Please design the inner of two connecting rods that share one crankpin in a V-twin. It works in a slot in the other rod, 19.3 mm wide, whose floor comes to within 45 mm of the pin's axis; the two shanks swing between 32.5° and 57.5° apart. On the 42.4 mm pin it runs on one row of eighteen rollers, 5 × 15.8 mm, held in a 19 mm wide cage. Away from the pin, the shank passes between counterweights whose faces are 10.5 mm either side of its mid-plane. At 195 mm from the pin's axis it takes a 23.55 mm piston pin, lubricated by splash. The rod is slid on before the crank is closed. Loads are 40 kN of thrust and 15 kN of pull, at up to 5,500 rpm. Volume is 40,000 a year.

The slot sets the big end's width: 19 mm leaves 0.3 mm of side play and matches the cage. Its eye is 36 mm in radius at mid-width, 9 mm short of the slot's floor, and leaves a 9.8 mm wall round the 52.42 mm bore. That bore gives the rollers 0.02 mm of play.

Since the rod is slid on, it can be one piece. I use 16MnCr5, forged with its parting plane at mid-thickness, machined, carburised so that both bores serve as tracks, and ground.

The shank is 16 mm thick and clears the counterweights by 2.5 mm a side. Recesses leave a 6 mm web. Near the small end about 170 mm² remains, so 40 kN gives some 240 MPa on average. At the other end the recess floor rises in an R40 sweep over about 20 mm, which avoids a sudden step in section.

The small end narrows from about 22 to about 10 mm at its top and leaves the piston pin open to splash.

The part in CadQuery (millimetres):

```python
"""Blade rod."""

import math
import cadquery as cq

CHAMFER = 0.5
PIN_D = 42.4
ROLLER_D = 5
RADIAL_PLAY = 0.02
BIG_BORE = PIN_D + 2 * ROLLER_D + RADIAL_PLAY
ROD_L = 195
SMALL_EYE_D, SMALL_BORE, SMALL_BLEND = 32, 23.57, 25  # runs on a 0.927 in piston pin with 0.024 of play
SMALL_W, SMALL_TOP_W = 23, 10  # tapered, so that splash oil reaches the piston pin
SMALL_RAMP, SMALL_PEAK = 18, 11.5  # before the small end's centre
SHANK_ROOT_W, SHANK_TIP_W, SHANK_T = 24, 14, 16  # widths as run on to the two centres
ROD_DRAFT, ROD_EDGE, RAMP_R = 6, 2, 8
RECESS_END, RECESS_ROOT_W, RECESS_TIP_W = 170.5, 12.5, 7
RECESS_DRAFT, RECESS_FILLET, RECESS_EDGE, WEB_T = 15, 2, 1, 6
RUNOUT_R, RUNOUT_L = 40, 24  # the web thickens in a long sweep toward the big end
BIG_EYE_D, BIG_BLEND = 72, 80
EYE_STOCK, EYE_FLAT = 1.2, 33  # milled off the forged big end
BLADE_W, BLADE_RAMP, BLADE_RECESS = 19, 39, 48
FORK_W = 44.6


def between(x0, x1):
    """Selects the sketch vertices from x0 to x1."""
    return cq.selectors.BoxSelector((x0, -BIG_EYE_D, -1), (x1, BIG_EYE_D, 1))


def recess(start):
    """The room between a shank's flanges: a drafted trough whose floor runs out toward the big end."""
    draft = math.tan(math.radians(RECESS_DRAFT))
    lean = (SHANK_T - WEB_T) / 2 * draft
    root, tip = RECESS_ROOT_W / 2 - lean, RECESS_TIP_W / 2 - lean
    slope = math.asin((root - tip) / (RECESS_END - start))
    arc_x, arc_y = RECESS_END + tip * math.sin(slope), tip * math.cos(slope)
    bottom = (
        cq.Workplane("XY", origin=(0, 0, WEB_T / 2))
        .moveTo(start, root)
        .lineTo(start, -root)
        .lineTo(arc_x, -arc_y)
        .threePointArc((RECESS_END + tip, 0), (arc_x, arc_y))
        .close()
        .val()
    )
    top = bottom.offset2D(SHANK_T * draft, "intersection")[0].moved(cq.Location((0, 0, SHANK_T)))
    runout = (
        cq.Workplane("XZ", origin=(start + RUNOUT_L - RUNOUT_R + ROD_L / 2, SHANK_ROOT_W, WEB_T / 2 + 1.5 * RUNOUT_R))
        .placeSketch(cq.Sketch().rect(ROD_L, 3 * RUNOUT_R).vertices().fillet(RUNOUT_R).reset())
        .extrude(2 * SHANK_ROOT_W)
    )
    return (
        cq.Workplane(obj=cq.Solid.makeLoft([bottom, top]))
        .intersect(runout)
        .faces()
        .filter(lambda f: f.normalAt().z < -0.5)
        .edges()
        .filter(lambda e: e.Center().x > start and e.BoundingBox().xlen > 0.1)  # along the floor, not across it
        .fillet(RECESS_FILLET)
    )


def rod_forging(eye_width, ramp_end, recess_start):
    """A rod as forged: a drafted I-section shank between two solid eyes, parted at z = 0."""
    eye, shank, top = eye_width / 2 + EYE_STOCK, SHANK_T / 2, ROD_L + SMALL_EYE_D / 2
    plan = (
        cq.Sketch()
        .circle(BIG_EYE_D / 2)
        .polygon([(0, -SHANK_ROOT_W / 2), (ROD_L, -SHANK_TIP_W / 2), (ROD_L, SHANK_TIP_W / 2),
                  (0, SHANK_ROOT_W / 2), (0, -SHANK_ROOT_W / 2)])
        .push([(ROD_L, 0)])
        .circle(SMALL_EYE_D / 2)
        .reset()
        .clean()
        .vertices(between(0, BIG_EYE_D / 2 - 1))
        .fillet(BIG_BLEND)
        .reset()
        .vertices(between(ROD_L / 2, ROD_L))
        .fillet(SMALL_BLEND)
        .reset()
    )
    side = (
        cq.Sketch()
        .polygon([(-BIG_EYE_D, 0), (top + 1, 0), (top + 1, SMALL_TOP_W / 2), (ROD_L - SMALL_PEAK, SMALL_W / 2),
                  (ROD_L - SMALL_RAMP, shank), (ramp_end, shank), (EYE_FLAT, eye), (-BIG_EYE_D, eye),
                  (-BIG_EYE_D, 0)])
        .vertices(between(0, ROD_L))
        .fillet(RAMP_R)
        .reset()
    )
    rod = (
        cq.Workplane("XY")
        .placeSketch(plan)
        .extrude(FORK_W / 2 + 2 * EYE_STOCK, taper=ROD_DRAFT)
        .intersect(cq.Workplane("XZ", origin=(0, BIG_EYE_D, 0)).placeSketch(side).extrude(2 * BIG_EYE_D))
        .faces()
        .filter(lambda f: f.normalAt().z > 0.5)
        .edges()
        .filter(lambda e: e.BoundingBox().xlen > 0.1)  # the crown's outline
        .fillet(ROD_EDGE)
        .cut(recess(recess_start))
    )
    mouth = rod.faces("|Z").faces(">Z[-2]").val().innerWires()[0]
    return rod.newObject(mouth.Edges()).fillet(RECESS_EDGE).mirror("XY", union=True)


eye_width = BLADE_W
ramp_end = BLADE_RAMP
recess_start = BLADE_RECESS

stock = cq.Workplane("XY", origin=(0, 0, eye_width / 2)).box(
    2 * BIG_EYE_D, 2 * BIG_EYE_D, 2 * EYE_STOCK, centered=(True, True, False)
)
bores = (
    cq.Workplane("XY", origin=(0, 0, -SMALL_W))
    .circle(BIG_BORE / 2)
    .moveTo(ROD_L, 0)
    .circle(SMALL_BORE / 2)
    .extrude(2 * SMALL_W)
)

result = (
    rod_forging(eye_width, ramp_end, recess_start)
    .cut(stock)
    .cut(stock.mirror("XY"))
    .cut(bores)
    .edges("%CIRCLE")
    .filter(lambda e: abs(e.radius() - BIG_BORE / 2) < 1e-3)
    .chamfer(CHAMFER)
)
```
